Each leg wheel of a toy spider has four legs lying in open pockets in the outer face of an ABS hub, and this cover shuts them in for the toy's life. The hub's face is 14.8 mm across and has four holes, 1.65 mm wide and 1.8 mm deep, on a 5.6 mm radius, midway between the legs; the legs' feet end 0.06 mm under the face, but beyond a radius of about 7.4 mm the legs rise above it. When a leg is bent until it yields, its foot pries outward near the rim with an estimated 35 N. Children see and touch the outside, and 600,000 are needed a year.

A leg that pries at the rim needs a cover that reaches nearly to the rim, yet the legs themselves rise beyond 7.4 mm. The disc is therefore 14.2 mm across, a radius of 7.1 mm.

It is moulded in ABS like the hub it is glued to, so one adhesive suits both faces. The bond lies on the hub's face between the pockets. Because the feet end 0.06 mm lower, they do not hold the disc off while the glue sets.

Four pegs, 1.5 mm thick and 1.4 mm long, enter the holes with 0.15 mm of play in diameter and 0.4 mm to spare in depth. They centre the disc, and their chamfered tips find the holes by hand.

The disc is 1.1 mm thick with a rounded outer rim, as it is the outermost face of the hub. Its outside has a small dimple in the middle and dishes by 0.15 mm toward the rim.

CAD program (build123d, mm):

```python
"""Hub cap. X runs outward along the wheel's axis from the middle of the toy; the hub's face lies at X = 22.1."""

from functools import cache
from build123d import *

LEG_COUNT = 4
LEAD_IN = 0.3
HEEL_X = (19.9, 22.1)
CAP_D = 14.2
CAP_T = 1.1
CAP_PEG_R, CAP_PEG_D, CAP_PEG_L = 5.6, 1.5, 1.4


@cache
def make_hub_cap():
    x, r = HEEL_X[1], CAP_D / 2
    top = x + CAP_T
    with BuildPart() as cap:
        with BuildSketch() as section:
            Polygon((x, 0), (top - 0.15, 0), (top - 0.15, 0.8), (top, 1.1), (top, 1.5), (top - 0.15, r - 1.4), (top, r - 1.1), (top, r - 0.03), (x, r), align=None)
            fillet(section.vertices().sort_by_distance((top, r, 0))[0], CAP_T / 2)
        revolve(axis=Axis.X)
        with BuildSketch(Plane.YZ.offset(x)):  # pegs
            with PolarLocations(CAP_PEG_R, LEG_COUNT, 180 / LEG_COUNT):
                Circle(CAP_PEG_D / 2)
        extrude(amount=-CAP_PEG_L)
        chamfer(cap.edges().group_by(Axis.X)[0], LEAD_IN)
    return cap.part


result = make_hub_cap()
```
